- Closes the top of a terrarium's hood over the keeper's LED bar, and takes things set down on it.
- Datum: the inner side of the front wall's lip, y = 0; heights from the ledge inside the walls.
- The front and side walls have a 3 mm ledge, with a lip outside it that rises 6 mm. The side lips are 510 mm apart.
- Rests under both ends come up to the ledge; their inner faces are 486 mm apart.
- Behind it lies a narrow strip, whose front edge is at y = 294. An air slot is needed between the two, to take bars 29 mm long with a little room.
- Load: 20 N anywhere on top. No lamp hotter than an LED.
- Warm, damp air from below.
- 1,000 a year.

A plain rectangle does this job, so it comes off the panel saw: wood-grain faced MDF, 509.6 x 264 x 6 mm, with varnished edges. The MDF is the moisture-resistant grade, since the ordinary one swells in damp air.

At 6 mm thick it finishes flush with the lips. The length leaves 0.2 mm at each end for glue. The depth stops 30 mm short of the rear strip, which gives the 29 mm bars 0.5 mm on each side.

The board spans 486 mm between the rests. With 20 N in the middle, the stress is (20 × 486 / 4) / (264 × 6² / 6) = 1.5 MPa, low for MDF. Sag matters more: about 4 mm if the ends alone carried it. The front edge, glued to its wall, will sag less, and the free edge at the slot the most, so that is where to test it.

CAD program (FreeCAD, mm):

```python
"""Hood top."""

import FreeCAD as App
import Part
from FreeCAD import Vector

TANK_W, TANK_D = 500, 316
VENT_H = 29
CUT_PLAY = 0.5  # at each end of a sawn length that goes between two faces
BOARD = 6
HOOD_PLAY = 2
LIP = 3  # left by the rebates for the corners and the top
TOP_PLAY = 0.2  # for glue, at each end of the top boards
STRIP_D = 32  # air leaves through a meshed slot in roof and hood, ahead of this strip
HOOD_W, HOOD_D = TANK_W + 2 * (HOOD_PLAY + BOARD), TANK_D + 2 * (HOOD_PLAY + BOARD)
TOP_W, SIDE_L = HOOD_W - 2 * (LIP + TOP_PLAY), HOOD_D - 2 * LIP
SLOT_W = VENT_H + 2 * CUT_PLAY
TOP_D = SIDE_L - STRIP_D - SLOT_W
length = TOP_W
width = TOP_D
thickness = BOARD

result = Part.makeBox(length, width, thickness, Vector(-length / 2, 0, 0))
Part.show(result)
```
